The rotating top of a spraying drone's motor carries the magnets and drives the propeller, at 3,700 rpm in hover and 4,800 at most, with 98 N of lift and up to 4.2 N m. Heights count from the arm's axis. The magnet ring, 85 mm outside and 81 mm in bore, ends at 28.5. Inside it the stator is 76 mm across and ends at 24, its coils at 26 within 73 mm, and a fixed post, 28 mm across, at 30. A 10 mm shaft comes up the middle; its press seat ends at 38 under a 14 mm head. The propeller hub stands there on a foot 31 mm across, with M3 screws at (±10, ±6). The windings need cooling air, but rain must not fall in from above. 1,200 a year.

Run-out here shakes the whole arm, so the magnet seat and shaft bore are turned in one chucking, from 6061. The magnet ring presses on a spigot 81.06 mm across and 3.5 mm long. I leave the spigot unbroken so that it grips evenly all round. It is bored to 77 mm, which clears the stator by 0.5 mm at the side and 1 mm above.

The roof is closed against rain and slightly conical, so water runs off. It is 3 mm thick at the rim and 6 mm in the middle, where it holds the shaft and the hub's four M3 threads. Torque goes from magnets to hub through the bell, and the shaft centres it and takes the lift at its head.

Air leaves through 16 slots, 2.5 mm high, just under the ceiling. A disc cutter mills them from the side, above the spigot. Bell and magnets are then balanced together.

The part in FreeCAD (millimetres):

```python
"""Motor bell. The magnet ring is pressed on its unbroken spigot, with retaining compound. Together they are balanced to G6.3, with putty under the ceiling"""

import FreeCAD as App
import Part
from FreeCAD import Vector

SHAFT_D = 10
PRESS = 0.03
BELL_D = 85
YOKE_BORE = 81
YOKE_TOP = 28.5
BELL_LIP, BELL_ROOM_D, BELL_CEILING, BELL_EDGE, BELL_TOP, BELL_FLAT_D = 25, 77, 32, 35, 38, 36
VENTS, VENT_H, VENT_SAW_D, VENT_SAW_R = 16, 2.5, 16, 45.3
HUB_SCREWS = [(x, y) for x in (-10, 10) for y in (-6, 6)]


def turned(profile):
    """Revolves a profile of (diameter, place along the axis)."""
    points = [Vector(d / 2, 0, z) for d, z in profile]
    face = Part.Face(Part.makePolygon([*points, points[0]]))
    return face.revolve(Vector(0, 0, 0), Vector(0, 0, 1), 360)


def holes(centres, d, z0, z1):
    return [Part.makeCylinder(d / 2, z1 - z0, Vector(x, y, z0)) for x, y in centres]


BELL_OUTSIDE = [(YOKE_BORE - 0.3, BELL_LIP), (YOKE_BORE + 2 * PRESS, BELL_LIP + 0.3), (YOKE_BORE + 2 * PRESS, YOKE_TOP), (BELL_D, YOKE_TOP), (BELL_D, BELL_EDGE - 1),
                (BELL_D - 2, BELL_EDGE), (BELL_FLAT_D, BELL_TOP)]
BELL_INSIDE = [(BELL_ROOM_D, BELL_LIP), (BELL_ROOM_D, BELL_CEILING), (SHAFT_D, BELL_CEILING), (SHAFT_D, BELL_TOP - 0.4), (SHAFT_D + 0.8, BELL_TOP)]

bell = turned([*BELL_OUTSIDE, *BELL_INSIDE[::-1]])
vent = Part.makeCylinder(VENT_SAW_D / 2, VENT_H, Vector(VENT_SAW_R, 0, BELL_CEILING - VENT_H))
vents = [vent.rotated(Vector(0, 0, 0), Vector(0, 0, 1), i * 360 / VENTS) for i in range(VENTS)]
bell = bell.cut(vents)
bell = bell.cut(holes(HUB_SCREWS, 3, BELL_CEILING, BELL_TOP))

result = bell.removeSplitter()
Part.show(result)
```
